We need a raised edge round the front of a delivery robot's roof, so that rain does not run straight down over the cameras and keypad on the nose.

Take the roof's centre line and the middle axle as datum, y forward. The roof is flat out to 283 mm each side and forward to y = 458 at the centre line; beyond that it rounds off downward. Lid openings reach 267 mm each side, with corners rounded to 4 mm, and the front one ends at y = 280. A round sensor housing of 76 mm stands at y = 384. Keep clear of the openings and the housing, and within the flanks at 300 mm each side.

The roof is a formed white ASA skin, 3 mm thick, outdoors all year. The edge carries no load beyond a hand brushing it. We build 100 robots a year, one piece each.

One continuous arch leaves no joints for water, so I rout it whole from 10 mm ASA sheet. That wastes the middle of the blank, but 100 a year do not pay for a mould. ASA matches the roof in weathering and expansion, and can be bonded to it.

The bar is 22 mm wide and 10 mm high. Its middle line runs 284 mm from the centre, then follows corner arcs of 190 mm and a nose arc of about 348 mm, up to y = 456. The inner edge at 273 mm clears the lid openings by 6 mm along the sides, but by only 1.1 mm at the front corners of the front one, where the arch already turns in. So the rim must be glued down within 1 mm of its place. Along the sides only the inner 10 mm lies on the flat roof and takes the glue; the outer 12 mm reaches over the rounded edge.

The legs end at y = 30, with corners rounded to 6 mm. The upper edges have a 4 mm radius, so a hand or sleeve does not catch on them. The lower outer edge hangs free over the rounded roof, where a square one would catch a hand or sleeve that comes from below, so it has a 3 mm radius. I rout that in a second pass, with the rim turned over. It runs on round the legs' ends and stops 283 mm from the centre, where the flat roof begins, so the glued face keeps its full width and its inner edge stays square on the roof.

The part in CadQuery (millimetres):

```python
"""Rim. The origin lies on the roof's centre line, 235 mm ahead of the middle axle; z = 0 is the flat roof."""

import math
import cadquery as cq

RIM_WIDE, RIM_HIGH, RIM_ROUND, RIM_END = 22, 10, 4, 30
RIM_HALF, RIM_SHOULDER, RIM_NOSE, RIM_SIDE_R = 284, 235, 456, 190  # the rim's middle line: a three-centred arch
UNDER_ROUND, ROOF_FLAT, STOP = 3, 283, (3, 5, 5)  # radius under the free edge; half width of the flat roof, where it ends; the block that ends it


def arch(grow):
    a, b, r = RIM_HALF, RIM_NOSE - RIM_SHOULDER, RIM_SIDE_R
    big = (a * a + b * b - 2 * a * r) / (2 * (b - r))
    turn = math.atan2(big - b, a - r)
    x, y = a - r + (r + grow) * math.cos(turn), (r + grow) * math.sin(turn)
    mid_x, mid_y = a - r + (r + grow) * math.cos(turn / 2), (r + grow) * math.sin(turn / 2)
    return (
        cq.Workplane("XY")
        .moveTo(a + grow, 0)
        .threePointArc((mid_x, mid_y), (x, y))
        .threePointArc((0, b + grow), (-x, y))
        .threePointArc((-mid_x, mid_y), (-a - grow, 0))
        .lineTo(-a - grow, RIM_END - RIM_SHOULDER)
        .lineTo(a + grow, RIM_END - RIM_SHOULDER)
        .close()
        .extrude(RIM_HIGH)
    )


rim = arch(RIM_WIDE / 2).cut(arch(-RIM_WIDE / 2))
rim = rim.edges("|Z").edges("<Y").fillet(RIM_ROUND + 2)
rim = rim.faces(">Z").edges().fillet(RIM_ROUND)

# The lower radius follows the outer edge round the legs' ends. A block is left out of each end to stop it there, then put back, so the glued edge stays square
blocks = cq.Workplane("XY").pushPoints(
    [(s * (ROOF_FLAT - STOP[0] / 2), RIM_END - RIM_SHOULDER + STOP[1] / 2, STOP[2] / 2) for s in (-1, 1)]
).box(*STOP)
rim = rim.cut(blocks)
rim = rim.faces("<Z").edges(">Y").fillet(UNDER_ROUND)

result = rim.union(blocks)
```
